This lid closes the electronics end of a robot's ankle drive, which sits inside a guard. 400 a year. Heights are from the housing's rear face, angles about its axis.

- Housing: 82 mm across, with four M2.5 threads, 5.8 deep, on a 76.5 circle at 0, 90, 180 and 270°.
- Circuit board: 78 across, 1.6 thick, lying on that face and notched 8.2 wide round the threads.
- Transistors: 1 mm high, within x -26.5 to -15.5, y ±15. Their heat must leave through the lid, by way of a soft pad 2 mm thick that wants 0.4 of squeeze.
- Two sockets at ±45°: mouths at radius 31, bodies 11 deep behind them, bodies and plugs 20.2 x 5.2, axis 6.6 high. Plugs go in with the lid on.
- A plastic grommet, 11.06 across, is pressed in on the axis; its collar rests at height 9.5.
- The guard leaves 10.5 of height and 90 of diameter, with its far corner rounded by 8. Cables are held elsewhere.

The lid is also the heat sink, so it is aluminium 6061, milled from plate on both sides. It is 82 mm across and 9.5 high, as the housing and the grommet's collar ask.

The inside clears the board by 0.4 mm at the radius, which leaves a rim of 1.6 mm, under a roof of 1.7. From the roof a boss of 11 x 30 mm comes down to 4.2 mm above the housing. The transistors end at 2.6, so the 2 mm pad is squeezed into 1.6.

Four lugs reach down through the board's notches. Each leaves 3 mm under its screw head, and the counterbores are open at the rim, where there is no room for a full circle. The plug windows are 23 mm wide and cut through roof and rim, because the plugs stand almost as high as the lid. They start at radius 18.5, because the sockets reach in to radius 20 and up to 9.2 mm, 1.4 mm higher than the roof's underside: with windows for the plugs alone, from radius 29, the lid wouldn't go down. Nothing is tied to it, so it stays round.

The model, in CadQuery:

```python
"""Small plain cap, without tabs for cable ties. The housing's rear face is at z = 48.5, and the lid's outside looks toward +z."""

import cadquery as cq

LEAD = 0.4  # lead-in chamfer
CLEAR = 2.9
COUNTERBORE = 5.2
BOARD_THICK, TRANSISTOR_HIGH = 1.6, 1
# XT30: socket with two power pins of 15 A and two bus pins
socket_deep, socket_axis, socket_window, socket_cable = 11, 5, 23, 2.9
SOCKET_ANGLES = (-45, 45)
od, length = 82, 58
board_at, board_d = 48.5, 78
mouth, roof = 31, 56.3
cap_circle, cap_grip = 76.5, 3
pad_x, pad_long, pad_wide = -21, 11, 30
eye = 11
PAD_SHEETS, PAD_SQUEEZE = 2, 0.4
cutter = 2.2  # radius

head = COUNTERBORE / 2
plug_level = board_at + BOARD_THICK + socket_axis
sill = plug_level - socket_cable

# The lid, with its eye
cap = (
    cq.Workplane("XY", origin=(0, 0, board_at))
    .circle(od / 2)
    .extrude(length - board_at)
    .faces(">Z").edges().chamfer(1)
    .faces(">Z").workplane().hole(eye)
    .faces(">Z").edges(cq.selectors.RadiusNthSelector(0)).chamfer(LEAD)
)

# Room for the board, between the lugs of the screws
lugs = (
    cq.Workplane("XY", origin=(0, 0, board_at))
    .polarArray(cap_circle / 2, 0, 360, 4)
    .circle(head + 1)
    .extrude(roof - board_at)
)
room = (
    cq.Workplane("XY", origin=(0, 0, board_at))
    .circle(board_d / 2 + 0.4)
    .extrude(roof - board_at)
    .cut(lugs)
    .edges("|Z").fillet(cutter)
)
cap = cap.cut(room)

# The thermal pad as cut; a boss of the cap squeezes it onto the bridge's transistors.
pad_top = board_at + BOARD_THICK + TRANSISTOR_HIGH - PAD_SQUEEZE + PAD_SHEETS
boss = (
    cq.Workplane("XY", origin=(pad_x, 0, pad_top))
    .rect(pad_long, pad_wide)
    .extrude(roof - pad_top)
    .edges("|Z").fillet(3)
)
cap = cap.union(boss)

# Either socket stands through the roof, with 1.5 mm of room behind it
start = mouth - socket_deep - 1.5
window = (
    cq.Workplane("XY", origin=(0, 0, sill))
    .center((start + od) / 2, 0)
    .rect(od - start, socket_window)
    .extrude(length - sill)
    .edges("|Z").fillet(cutter)
)
for angle in SOCKET_ANGLES:
    cap = cap.cut(window.rotate((0, 0, 0), (0, 0, 1), angle))

# Screws: slots for the heads, open to the outside, and clearance holes
slots = (
    cq.Workplane("XY", origin=(0, 0, board_at + cap_grip))
    .polarArray((cap_circle / 2 + od) / 2, 0, 360, 4)
    .slot2D(od - cap_circle / 2 + 2 * head, 2 * head)
    .extrude(length - board_at - cap_grip)
)
screws = (
    cq.Workplane("XY", origin=(0, 0, board_at))
    .polarArray(cap_circle / 2, 0, 360, 4)
    .circle(CLEAR / 2)
    .extrude(cap_grip)
)
cap = cap.cut(slots).cut(screws)

result = cap
```
